The faceplate of a rotary table needs a turning shaft that lets 25 mm bar pass through. All depths are measured down from the faceplate's seat. The faceplate registers on 105 mm and has four M8 screws on a 75 mm circle and two 6 mm pins on an 82 mm circle. A 105 mm lip seal runs at 11 to 18 mm. A bearing of 80 mm bore lies at 26 to 42 mm, its inner ring 98 mm outside. Below it, a worm wheel bears on the inner ring at 42 mm and clamps it; the floor of its 80 mm register lies at 54.3 mm and must stay 0.3 mm clear of the shaft. The wheel has six M6 screws and two 6 mm pins on a 67 mm circle. From there down, clamp parts leave a 42 mm passage, and a 40 mm lip seal touches at 134 mm. Loads are 5,880 N downward and 190 N m held through the wheel. The lower end takes 6 kN when the faceplate is pressed on. 300 a year.

Seal tracks, a bearing seat and threads that carry torque all sit on one shaft, so I choose 42CrMo4. It is turned, tapped, quenched and tempered, then ground on the seats and seal tracks.

The nose is 104.97 mm across, for the faceplate and the upper seal. Between nose and bearing is a land of 92 mm, 2 mm high. It touches only the inner ring; the full nose would rub on the fixed outer ring.

The bearing seat is 80.01 mm, a light press, and runs on below the bearing to locate the wheel. Below the 54 mm step the shaft drops to 40 mm, which clears the clamp parts and carries the lower seal. It ends at 138 mm.

The passage is 30 mm, opened to 60 mm in the top 40 mm. The lower tube keeps a 5 mm wall. After chamfers its end has 379 mm² of face, so the 6 kN press gives 16 MPa.

CAD program (FreeCAD, mm):

```python
"""Spindle. The faceplate's seat is at z = 70 and z points up, so a depth below the seat is 70 - z."""

import math
import FreeCAD as App
import Part
from FreeCAD import Vector

EDGE = 0.5
TIGHT = 0.01
SNUG = 0.03
SPRING_PIN = 6
PIN_DEPTH = 6.5

SPINDLE_BEARING, SPINDLE_BEARING_Z = (80, 120, 16), 28  # crossed roller bearing RB8016
NOSE_D, NOSE_Z, STEP_Z, SPINDLE_D, SPINDLE_END = 105, 70, 16, 40, -68
# radius, start angle, full turn, count
FACE_SCREWS, FACE_PINS = (37.5, 45, 360, 4), (41, 90, 360, 2)
ROTARY_WHEEL_SCREWS, ROTARY_WHEEL_PINS = (33.5, 30, 360, 6), (33.5, 0, 360, 2)
SPINDLE_SHOULDER = SPINDLE_BEARING_Z + SPINDLE_BEARING[2]
# diameter, height and, on outside corners, chamfer
SPINDLE = [
    (30, SPINDLE_END, EDGE),
    (SPINDLE_D, SPINDLE_END, 1),
    (SPINDLE_D, STEP_Z),
    (SPINDLE_BEARING[0] + TIGHT, STEP_Z, EDGE),
    (SPINDLE_BEARING[0] + TIGHT, SPINDLE_SHOULDER),
    (92, SPINDLE_SHOULDER, EDGE),
    (92, SPINDLE_SHOULDER + 2),
    (NOSE_D - SNUG, SPINDLE_SHOULDER + 2, EDGE),
    (NOSE_D - SNUG, NOSE_Z, 1),
    (60, NOSE_Z, EDGE),
    (60, NOSE_Z - 40),
    (30, NOSE_Z - 40, EDGE),
]


def rims(shape, size):
    """Picks the circular edges that get a chamfer of this size."""
    corners = [(c[0] / 2, c[1]) for c in SPINDLE if c[2:] == (size,)]
    circles = [e for e in shape.Edges if isinstance(e.Curve, Part.Circle)]
    return [
        e for e in circles
        if any(math.dist((e.Curve.Radius, e.Curve.Center.z), c) < 0.001 for c in corners)
    ]


def cylinders(z, places, d, depth):
    radius, start, turn, count = places
    angles = [math.radians(start + i * turn / count) for i in range(count)]
    return [
        Part.makeCylinder(
            d / 2,
            abs(depth),
            Vector(radius * math.cos(a), radius * math.sin(a), z),
            Vector(0, 0, depth),
        )
        for a in angles
    ]


points = [Vector(c[0] / 2, 0, c[1]) for c in SPINDLE]
profile = Part.Face(Part.makePolygon(points + points[:1]))
spindle = profile.revolve(Vector(0, 0, 0), Vector(0, 0, 1), 360)
for size in (EDGE, 1):
    spindle = spindle.makeChamfer(size, rims(spindle, size))

result = spindle.cut(
    cylinders(NOSE_Z, FACE_SCREWS, 8, -18)
    + cylinders(NOSE_Z, FACE_PINS, SPRING_PIN, -PIN_DEPTH)
    + cylinders(STEP_Z, ROTARY_WHEEL_SCREWS, 6, 12)
    + cylinders(STEP_Z, ROTARY_WHEEL_PINS, SPRING_PIN, PIN_DEPTH)
)
Part.show(result)
```
